A small robot's right drive wheel hangs on a swinging gearbox, and this is the half that holds the motor. Measure from the motor's axis at its front face: −x to the rear, y up, z outboard. The motor is 24.4 across, with a 6.2 boss and two M3 holes 17 apart. Gears up to 29.7 across turn on 2 mm pins at (−17.5, 4.4) and (−35.2, 1.2), and on the axle at (−50, −9), whose bush is 8 across and 4 long, from z 1.5. The gears on the pins start at z 2.3 and 6, each with a recess 4.9 across and 1.4 deep underneath. A cover closes the box at z 15. The box swings 19° about the motor's axis in a 28.7 bore, centred at z −3.3: a cap 6 wide above, a rib 1.8 wide below. A spring hook, 5.5 inside, pulls 9.7 N at (0, 21), z −4.5; a push-on washer for a 5 mm peg, at z −8.8, keeps it on. Stop ribs take about 10 N at (0, −20). The wheel carries 8 N and up to 0.4 N m, among dust and hair. Yearly need: 100,000.

The case has to be bearing, motor mount and gearbox at once, so it is a single ABS moulding. It opens toward the cover and needs no slides. Its wall, 1.66 mm thick on a 1.8 mm floor, follows the gears in four lobes, which keeps it small beside the wheel.

A sleeve 28.4 across and 9 long surrounds the motor and serves as the journal. The arm thus swings about the motor itself and needs no separate pivot on this side.

The gear pins sit in blind holes, 0.02 mm tight, in bosses that rise toward their gears. The cover traps them, so the light press needn't hold them. The bush is pressed in from inside.

The spring's peg is 5 across and 10 long, cored to keep it from sinking. At its root the stress is about 9.7 × 4.5 / 13.7 = 3 MPa. A 6 mm lug at (0, −20) meets the stops at both ends of the swing. Three screw columns carry the cover, one of them in line with the peg.

The model, in OpenSCAD:

```openscad
// Right gear case.

$fn = 96;
eps = 0.01;

DRAFT = 1.0;
RIB_DRAFT = 0.6;
TIGHT = 0.05;
SNUG = 0.02;
PILOT = 1.7;  // for 2.2 tapping screws
BOSS = 4.6;

function polar(r, angle, about = [0, 0]) = about + r * [cos(angle), sin(angle)];
function lean(height, angle = RIB_DRAFT) = height * tan(angle);

TYRE_R = 33;
PIVOT_Y = -50;
PIVOT_Z = 42;
MODULE = 0.6;
PINION_TEETH = 12;
WHEEL_TEETH = 48;
CENTRES = MODULE * (PINION_TEETH + WHEEL_TEETH) / 2;
AXLE = [-PIVOT_Y, TYRE_R - PIVOT_Z];  // in the left case, which is mirrored at the end to give the right one: x to the rear, y up, z outboard from the motor's face
ARM_ANGLE = atan2(AXLE.y, AXLE.x);
ARCH = acos((norm(AXLE) / CENTRES - 1) / 2);
FIRST_PIN = polar(CENTRES, ARM_ANGLE + ARCH);
SECOND_PIN = polar(CENTRES, ARM_ANGLE, FIRST_PIN);
CASE_WALL = 1.8;
CASE_DEEP = 15;
GEAR_ROOM_R = 15.4;
MOTOR_ROOM_R = 12.8;
END_PLAY = 0.15;
SUNK = 1.4;
FIRST_Z = 2.3;
SECOND_Z = 6;
PEG = [0, 21];
PEG_D = 5;
PEG_L = 10;
LUG = [0, -20];
LUG_D = 6;
CASE_SCREWS = [PEG, [29, -17], [51, 11.5]];
PIN_D = 2;
BUSH_D = 8;
BUSH_L = 4;
// place, lower end and top of the boss: blind holes trap each pin between case and cover
GEAR_PINS = [
    [FIRST_PIN, 1, FIRST_Z + SUNK - END_PLAY],
    [SECOND_PIN, 1.6, SECOND_Z + SUNK - END_PLAY]
];
BUSH_Z = 1.5;
MOTOR_D = 24.4;
MOTOR_HOLES = 17;
MOTOR_BOSS_D = 6.2;
MOTOR_TURN = ARM_ANGLE + ARCH + 90;
SLEEVE_D = 28.4;
SLEEVE_L = 9;
MOTOR_SCREWS = [for (a = [0, 180]) polar(MOTOR_HOLES / 2, MOTOR_TURN + a)];

// A drafted round post, d across at z0, growing toward z1 (or shrinking, at a
// negative angle). start and end lengthen it past z0 and z1 at the same slope.
module post(at, d, z0, z1, angle = RIB_DRAFT, start = 0, end = 0) {
    up = z1 > z0;
    h = abs(z1 - z0);
    r_start = d / 2 - lean(start, angle);
    r_end = d / 2 + lean(h + end, angle);
    translate([at.x, at.y, up ? z0 - start : z1 - end])
        cylinder(h = h + start + end, r1 = up ? r_start : r_end, r2 = up ? r_end : r_start);
}

// A drafted strip with round ends, w wide at z0, from a to b.
module bar(a, b, w, z0, z1, angle = RIB_DRAFT, start = 0) {
    hull()
        for (at = [a, b])
            post(at, w, z0, z1, angle, start);
}

// A 45 degree lead-in, d across at its bottom, opening at z0.
module lead_in(at, d, z0, z1, depth) {
    post(at, d, z0 + sign(z1 - z0) * depth, z0, 45, eps, eps);
}

// A plain hole from z0, where it may have a lead-in, to z1.
module hole(at, d, z0, z1, lead = 0, through = false) {
    post(at, d, z0, z1, 0, eps, through ? eps : 0);
    if (lead > 0)
        lead_in(at, d, z0, z1, lead);
}

// A drafted pilot hole for a tapping screw, with a lead-in at z0.
module pilot(at, z0, z1) {
    mouth = PILOT + 0.05;
    post(at, mouth, z0, z1, -0.55, eps);
    lead_in(at, mouth - 0.2, z0, z1, 0.4);
}

// A drafted bore for what is pressed in at z0, d across half way down.
module seat(at, d, z0, z1) {
    mouth = d + lean(abs(z1 - z0), 0.8);
    post(at, mouth, z0, z1, -0.8, eps);
    lead_in(at, mouth - 0.1, z0, z1, 0.3);
}

module gear_room(grow, z0, z1, angle, end = 0) {
    for (at = [FIRST_PIN, SECOND_PIN, AXLE])
        post(at, 2 * (GEAR_ROOM_R + grow), z0, z1, angle, 0, end);
    post([0, 0], 2 * (MOTOR_ROOM_R + grow), z0, z1, angle, 0, end);
}

// The gear case, sized at its rim: four lobes, three screw columns and the stop lug on their webs.
module case_body() {
    z0 = CASE_DEEP;
    a = -RIB_DRAFT;
    gear_room(CASE_WALL, z0, 0, a);
    bar(PEG, FIRST_PIN, CASE_WALL, z0, 0, a);
    bar(PEG, [-6, 0], CASE_WALL, z0, 0, a);
    bar([0, 0], LUG, LUG_D - 0.6, z0, 0, a);
    bar(CASE_SCREWS[1], SECOND_PIN, 4, z0, 0, a);
    bar(CASE_SCREWS[2], AXLE + [-6, 6], 4, z0, 0, a);
    for (at = CASE_SCREWS)
        post(at, BOSS + 0.8, z0, 0, a);
    post(LUG, LUG_D, z0, 0, a);
}

module left_gear_case() {
    difference() {
        union() {
            difference() {
                case_body();
                gear_room(0, CASE_WALL, CASE_DEEP, RIB_DRAFT, eps);
            }
            // the sleeve round the motor is the inboard journal; the peg takes the spring
            difference() {
                post([0, 0], SLEEVE_D, 0, -SLEEVE_L, -DRAFT);
                post([0, 0], MOTOR_D + 0.2, 0, -SLEEVE_L, DRAFT, eps, eps);
            }
            post(PEG, PEG_D, -PEG_L, 0);
            // bosses of the gear pins and of the axle's bush
            post(AXLE, BUSH_D + 3.4, BUSH_Z + BUSH_L, CASE_WALL, 2 * DRAFT, end = eps);
            for (pin = GEAR_PINS)
                post(pin[0], 4.3, pin[2], CASE_WALL, DRAFT, end = eps);
        }
        seat(AXLE, BUSH_D - TIGHT, BUSH_Z + BUSH_L, BUSH_Z);
        for (pin = GEAR_PINS)
            hole(pin[0], PIN_D - SNUG, pin[2], pin[1], 0.2);
        hole([0, 0], MOTOR_BOSS_D + 0.1, 0, CASE_WALL, 0.3, through = true);
        for (at = MOTOR_SCREWS)
            hole(at, 3.3, 0, CASE_WALL, through = true);
        for (at = CASE_SCREWS)
            pilot(at, CASE_DEEP, 4);
        post(PEG, 1.8, -PEG_L, 0, -RIB_DRAFT, eps);
        bar([0, -MOTOR_ROOM_R - CASE_WALL - 1.2], LUG, 2.2, CASE_DEEP, CASE_WALL, -DRAFT, eps);
    }
}

mirror([1, 0, 0])
    left_gear_case();
```
